- Standing axle for the front wheel of a rubber track; the wheel turns on it.
- Datum: the wheel's middle plane.
- Two bearings, 25 x 52 x 15 mm, outer faces 30 mm to each side. Their inner rings are 33.6 mm outside, do not turn, and must slide on by hand.
- A loose sleeve 9.8 mm long fills the space from each inner ring to the fork.
- The fork's two arms are 10 mm thick and 80 mm apart, each with an open slot 13 mm wide on the axis.
- Load: 9.5 kN across the axle, shared by both bearings, when the track pulls at its peak in reverse.
- Wet and gritty; must come apart with spanners.
- 400 a year.

An M12 bolt through each arm's slot holds the axle, so the wheel slides forward out of the fork whole. Both ends are tapped 22 mm deep.

The clamping force should run through sleeves and inner rings, not through the axle's ends. A collar 30 mm long between the bearings takes it, and the axle, at 79.2 mm, is 0.4 shorter than the stack of sleeves and bearings. The collar's 31 mm diameter touches only the inner rings. The seats are 24.98 mm, an easy slide for rings that stand still.

Each end carries 4.75 kN, 22.5 mm from mid-arm to mid-bearing: 107 N m, or 74 MPa in the 25 mm section with its tapped hole. C45 bar takes that without heat treatment. The axle is turned, then zinc plated against the wet. The seats' 24.98 mm is their size over the zinc: a coat of 8 µm adds 0.016 mm to the diameter, so they are turned to 24.964 mm. Turned to 24.98 mm they would end at 24.996 mm, and a bearing's bore may be as small as 24.99 mm.

The part in CadQuery (millimetres):

```python
"""Idler axle."""

import cadquery as cq

CHAMFER = 0.5
BEAM_W = 80
BEARING_SPAN = 60
AXLE_SHORT = 0.4
AXLE_BOLT = 12
AXLE_TAP = 22
AXLE_DRILL = 28
AXLE_PLAY = 0.02
WHEEL_PLAY = 0.4
IDLER_HUB = dict(bore=25, outside=52, width=15, ring=33.6, collar=31, sleeve=32, groove=55, groove_w=2.15, clip=2)
WHEEL_STACK = BEAM_W - WHEEL_PLAY
PITCH = {3: 0.5, 4: 0.7, 5: 0.8, 6: 1, 8: 1.25, 10: 1.5, 12: 1.75, 16: 2}


def both_ways(half):
    """A profile (r, z) that is given above z = 0, followed by its mirror image."""
    return [*half, *[(r, -z) for r, z in reversed(half)]]


def axle(hub):
    """A dead axle with a collar between the bearings, tapped at both ends."""
    r, end, collar = (hub["bore"] - AXLE_PLAY) / 2, (WHEEL_STACK - AXLE_SHORT) / 2, BEARING_SPAN / 2 - hub["width"]
    body = (
        cq.Workplane("XZ")
        .polyline(both_ways([(0, end), (r - CHAMFER, end), (r, end - CHAMFER), (r, collar), (hub["collar"] / 2, collar)]))
        .close()
        .revolve(360, (0, 0), (0, 1))
    )
    for side in ("<Z", ">Z"):
        body = (
            body.faces(side)
            .workplane(origin=(0, 0, 0))
            .cboreHole(AXLE_BOLT - PITCH[AXLE_BOLT], AXLE_BOLT, AXLE_TAP, AXLE_DRILL)
        )
    return body


result = axle(IDLER_HUB)
```
